Two fixed ring magnets, one above and one below, hold a pump's vertical shaft at its height. The part wanted is the rotating iron that they pull on. It must also stop the shaft's upward travel if the magnets fail. Heights are in mm from a downward-facing shoulder on the shaft, up positive.

- Shaft: shoulder 14.8 across; below it a seat of 10.99 down to −8.35, then an M10 × 1 thread. A nut 20 across clamps the part upward.
- Magnet faces: at −6.85 and −11.45. Keep 0.3 from each.
- Poles: the inner ones end at 31 across, the outer ones begin at 45. The upper magnet has a 21 bore; a wall of 66 bore surrounds the part.
- Touchdown bearing: 15 bore, lower face at +0.15. The part lands on its inner ring.
- Loads: 58,800 rpm; 14 N held steadily by either magnet, each with 260 turns and up to 1.5 A.
- Fore-vacuum, without oil or grease.
- 1,000 a year.

This piece has to be magnetic and survive 980 turns a second. At 50 mm across, its rim moves at 154 m/s, and the stress at the bore is about 0.825 · 7850 · 154² = 154 MPa. Mild steel yielding at 235 MPa would leave a factor of only 1.5, so I use 42CrMo4, turned and nickel-plated.

The disc is 4 mm thick, which leaves 0.3 mm to each magnet. Its 50 mm diameter covers 2.5 mm of the outer poles all round, or 373 mm², close to the area of the inner ones. More diameter would raise the stress with its square.

A 17.5 mm hub rises 7.15 mm from the disc to the shaft's shoulder and so sets the disc's height. It lengthens the guided bore to 8.35 mm; the disc alone would have only 1.2 mm of seat. The bore is reamed to 11 mm, a stock size, and masked from the nickel, since a layer of only 0.005 mm would use up the 0.01 mm of play on the shaft's seat. The hub's end overlaps the bearing's inner ring by 1.25 mm all round and lands on it, while its side clears the magnet's bore by 1.75 mm.

The model, in build123d:

```python
"""Thrust disc, drawn upward from its lower face, which lies 11.15 below the shaft's shoulder.

Names ending in _Z are heights above the pump's floor; the shoulder is at 41.85 there.
"""

from build123d import *

COLUMN_Z = 42
DROP_AXIAL = 0.15
LOW_RACE_Z = COLUMN_Z
YOKE_FLANGE = 7
DISC_D, DISC_T, DISC_BORE, ABUTMENT_D, AXIAL_GAP = 50, 4, 11, 17.5, 0.3
UPPER_YOKE_Z = COLUMN_Z - YOKE_FLANGE
DISC_Z = UPPER_YOKE_Z - AXIAL_GAP - DISC_T
UP = (Align.CENTER, Align.CENTER, Align.MIN)

with BuildPart() as disc:
    Cylinder(DISC_D / 2, DISC_T, align=UP)
    Cylinder(ABUTMENT_D / 2, LOW_RACE_Z - DROP_AXIAL - DISC_Z, align=UP)
    Hole(DISC_BORE / 2)

result = disc.part
```
